An axle for one planet gear in the first stage of an excavator's track drive. Three sit in a turning carrier, 90 mm from its axis. Positions are from the inner face of the carrier's web.

- Carrier: 60 mm bores through the web, 0 to 20 mm, and through the cheek on the other side, -38.4 to -52 mm. An 8 mm radial hole runs from the carrier's rim, 48 mm from the pin's axis, into the web's bore at 11 mm.
- Bearing: one caged needle row, 60 x 68 x 34 mm, with no inner ring, between the web and the cheek.
- Neighbouring parts pass 2 mm beyond the web and 3.5 mm beyond the cheek.
- Load: 26.7 kN, tangential to the carrier, either way.
- The planet turns on it at up to 550 rpm, in splashed gear oil.
- It must come out for repairs, with access from the rim.
- 9,000 a year.

The needles roll straight on this pin, so its surface is their inner track. It is turned from 20MnCr5, case-hardened and ground to 59.99 mm, which also slides into the carrier's 60 mm bores. At 71.5 mm long it stays within the carrier's 72 mm, clear of the parts on both sides.

An 18 mm bore runs right through and lets oil in from the ends. A 5 mm hole leads it out to the middle of the needles. This hole faces away from the carrier's axis, so rotation throws the oil through it, and it lies a quarter turn from the tangential load.

An 8 mm cross hole takes a spring pin, 40 mm long, driven in from the rim. To free the axle, the spring pin is driven on until it lies wholly inside. From the surface to the far side of the bore is only 39 mm, so the cross hole continues through the opposite wall. Both ends have 1 mm chamfers to lead the pin in.

CAD program (OpenSCAD, mm):

```openscad
// Input pin.

$fn = 180;

PIN_R = 30;
WASHER_T = 2;
END_PLAY = 0.4;
cages = 1;
cage_w = 34;
cheek = 13.6;
pin_top = 20;
CROSS_PIN_Z = 11;
CROSS_PIN_D = 8;

window = cages * cage_w + 2 * WASHER_T + END_PLAY;

PIN_BORE_R = 9;
OIL_HOLE_D = 5;
CHAMFER = 1;
eps = 0.1;

end = -window - cheek + 0.5;

module body() {
    r = PIN_R - 0.005;
    rotate_extrude()
        polygon([
            [PIN_BORE_R, end],
            [r - CHAMFER, end],
            [r, end + CHAMFER],
            [r, pin_top - CHAMFER],
            [r - CHAMFER, pin_top],
            [PIN_BORE_R, pin_top]
        ]);
}

// An oil hole, and one right through for the spring pin, which is driven on into it to free the planet pin.
module pin_holes() {
    translate([0, 0, -window / 2])
        rotate([0, 90, 0])
            cylinder(d = OIL_HOLE_D, h = PIN_R + eps);
    translate([0, 0, CROSS_PIN_Z])
        rotate([0, 90, 0])
            cylinder(d = CROSS_PIN_D, h = 2 * (PIN_R + eps), center = true);
}

difference() {
    body();
    pin_holes();
}
```
